- Job: keep rain and spray out between an engine hatch and the hood under it.
- Datum: middle of the hatch's rear edge, x forward.
- Hatch: 597 mm long, 788 wide at the rear and 710 at the front. Its corners have radii of 25 mm at the rear and 130 at the front.
- Scoop: stands on the hatch and is hollow underneath. Between y = ±158 the hatch's underside is flat for only the first 19 mm from the rear edge; from there it rises forward at 30 degrees.
- Hood: flat, with an opening whose edge lies about 40 mm inside the hatch's edge all round, and 39 at the front.
- Gap between hatch and hood when latched: 3 mm.
- Hinge rivets come through the hatch 17 mm ahead of its rear edge, at y = ±245 and ±271.
- The hatch swings open by 162 degrees, so whatever seals it must stay in place upside down.
- Outdoors, above a warm engine bay; 40 a year.

Only the 40 mm strip between the hatch's edge and the opening can seal, and under the scoop only its first 19 mm at the rear. The ring lies 24 to 38 mm inside the hatch's edge, except behind the scoop. It therefore misses the rivets, whose centres are 7 mm away at the rear, and stays 2 mm clear of the opening's edge, or 1 mm at the front.

A straight rear run would not seal under the scoop. Over some 310 mm of it the hatch stands 4.7 to 12.8 mm above the hood, more than the foam's free 4.5 mm, so the foam would be neither glued nor squeezed there and rain would get in. Between y = ±180 the rear run therefore steps back, to lie 4 to 18 mm ahead of the hatch's rear edge, where the hatch is flat. The steps, 14 mm wide like the rest, lie between the scoop and the rivets.

Foam 4.5 mm thick is squeezed to 3 mm, by a third. That takes up the waviness of large, thin panels with little force on the latches.

I have it laser-cut from sheet in one piece. A strip laid round would need a joint, and would buckle in the tight rear corners. The ring wastes the sheet's middle, which is acceptable for 40 pieces, and it needs no tool. It is glued under the hatch, so it swings up with it and nobody leans on it while working on the engine.

CAD program (CadQuery, mm):

```python
"""Hatch seal."""

import cadquery as cq

HATCH_LENGTH = 597
HATCH_HALF_REAR = 394
HATCH_HALF_FRONT = 355
HATCH_NOSE_R = 130
HATCH_HEEL_R = 25
HATCH_SEAL_T, HATCH_SEAL_W = 4.5, 14  # free
STEP_X, STEP_HALF = 4, 180  # the rear run steps back to the flat strip behind the scoop


def hatch_outline(inset=0):
    heel = max(HATCH_HEEL_R - inset, 10)
    x0, x1 = inset, HATCH_LENGTH - inset
    half, far = HATCH_HALF_REAR - inset, HATCH_HALF_FRONT - inset
    return (
        cq.Workplane("XY")
        .polyline([(x0, -half), (x1, -far), (x1, far), (x0, half)])
        .close()
        .extrude(HATCH_SEAL_T)
        .edges("|Z and <X")
        .fillet(heel)
        .edges("|Z and >X")
        .fillet(HATCH_NOSE_R - inset)
    )


def oblong(x0, x1, half):
    return (
        cq.Workplane("XY")
        .box(x1 - x0, 2 * half, HATCH_SEAL_T, centered=(False, True, False))
        .translate((x0, 0, 0))
    )


result = (
    hatch_outline(24)
    .cut(hatch_outline(24 + HATCH_SEAL_W))
    .union(oblong(STEP_X, 24 + HATCH_SEAL_W, STEP_HALF))
    .cut(oblong(STEP_X + HATCH_SEAL_W, 24 + 2 * HATCH_SEAL_W, STEP_HALF - HATCH_SEAL_W))
)
```
